In a switchboard, a ledge closes the lower end of the breaker spaces and parts them from the wiring gutter below. Distances count forward from the mounting pan, down from the ledge's upper face, and sideways from the centre line.

- The pan has M5 threads 37 mm down, at ±125 and ±180.
- Three live bars, 64 mm wide and 22 to 91 mm forward, end 7 mm above the face. Earthed metal must stay 25.4 mm away. A separate insulating sheet, riveted at ±88, 24 mm forward, closes any opening.
- A cover strip over the bars is screwed on from below with M5 at ±66, 117 mm forward.
- Two side plates need M5 threads at ±296, 13 mm down, 176 mm forward.
- Two posts offer M5 threads at ±263, 20 mm down, 174.5 mm forward.
- The gutter's cover begins 28 mm down, 3 mm in front of the side plates' seats.
- It carries about 30 N of plates. 2,000 a year.

The ledge is a wall with two feet and a front lip, laser cut and folded from 1.5 mm cold-rolled steel and powder coated. It sits inside the cabinet and carries only 30 N.

A plain wall would pass 7 mm from the ends of the live bars. I cut a window 116 mm wide and 117 mm high, which leaves 26 mm to the bars at the sides and front. The insulating sheet closes it, on two 4.2 mm rivet holes.

The feet are 95 mm wide and stand outside the window, with two 5.5 mm holes each. The lip runs across the whole 610 mm at the front, and its 28 mm reach the edge of the gutter's cover, so no finger slot stays open. It rests on the two posts, which keep it from sagging under a hand.

At the lip's ends, 6.4 mm holes take pressed-in M5 nuts for the side plates, so those are freed from the front.

CAD program (OpenSCAD, mm):

```openscad
// End barrier.

$fn = 96;

THIN = 1.5;
THIN_BEND = 2 * THIN;
CLEAR = 5.5;
RIVET_HOLE = 4.2;
CLINCH_HOLE = 6.4;
BUS_Z = 810;
SPACE = 802;
LEDGE_Z = BUS_Z - SPACE / 2;
FRONT = 176;  // the lip's front face, where the side plates sit
BARRIER_W = 569;
LEDGE_LIP = 28;
FOOT = 46;
FOOT_XS = [105, 200];
FOOT_SCREW_XS = [-180, -125, 125, 180];
FOOT_SCREW = 37;
STRIP_FRONT = 129;
TAB_SCREW = 12;
TAB_SCREWS = [for (s = [-1, 1]) [s * 66, STRIP_FRONT - TAB_SCREW]];
BARRIER_WINDOW = [58, 117];  // half its width, and its height: 26 from the bars
// the ears at the lip's ends take the side plates' screws from the front
EAR_XS = [287, 305];
EAR_LOW = 140;
EAR_SCREW = [296, 13];
FRONT_SCREW_X = 263;
LEDGE_SCREW_Z = 389;
FEED_RIVETS = [[-88, 24], [88, 24]];

eps = 0.01;

function arc(c, r, a0, a1, n = 24) =
    [for (i = [0 : n]) let (a = a0 + (a1 - a0) * i / n) c + r * [cos(a), sin(a)]];

// Section of a sheet folded at the origin, with legs a along x and b along y.
module folded(a, b, t) {
    c = [2 * t, 2 * t];
    polygon(concat(
        [[a, 0], [a, t]],
        arc(c, t, 270, 180),
        [[t, b], [0, b]],
        arc(c, 2 * t, 180, 270)
    ));
}

// A rectangle between its edges.
module span(x0, x1, y0, y1) {
    translate([x0, y0]) square([x1 - x0, y1 - y0]);
}

module spots(places, d) {
    for (p = places) translate(p) circle(d = d);
}

function pair(apart, y) = [[-apart / 2, y], [apart / 2, y]];

// Sections in y and z, extruded from x0 to x1.
module along_x(x0, x1) {
    translate([x0, 0, 0]) rotate([90, 0, 90]) linear_extrude(x1 - x0) children();
}

// Two feet, a window round the bars, and holes for the centre strip and an insulating sheet.
module barrier_wall(top) {
    translate([0, THIN, 0]) rotate([90, 0, 0]) linear_extrude(THIN)
        difference() {
            union() {
                span(-BARRIER_W / 2, BARRIER_W / 2, THIN_BEND + 1, top);
                span(-EAR_XS[1], EAR_XS[1], EAR_LOW, top);
            }
            span(-BARRIER_WINDOW[0], BARRIER_WINDOW[0], 0, BARRIER_WINDOW[1]);
            spots(TAB_SCREWS, CLEAR);
            spots(FEED_RIVETS, RIVET_HOLE);
        }

    difference() {
        for (side = [0, 1]) mirror([side, 0, 0])
            along_x(FOOT_XS[0], FOOT_XS[1]) folded(FOOT, FOOT, THIN);
        translate([0, 0, -eps]) linear_extrude(THIN + 2 * eps)
            spots([for (x = FOOT_SCREW_XS) [x, FOOT_SCREW]], CLEAR);
    }
}

module barrier_lip() {
    translate([0, FRONT]) mirror([0, 1]) folded(LEDGE_LIP, FRONT - EAR_LOW, THIN);
}

module barrier() {
    barrier_wall(FRONT - THIN_BEND);
    difference() {
        along_x(-EAR_XS[1], EAR_XS[1]) barrier_lip();
        translate([0, 0, FRONT - THIN - eps]) linear_extrude(THIN + 2 * eps) {
            spots(pair(2 * FRONT_SCREW_X, LEDGE_Z - LEDGE_SCREW_Z), CLEAR);
            spots(pair(2 * EAR_SCREW[0], EAR_SCREW[1]), CLINCH_HOLE);
        }
    }
}

barrier();
```
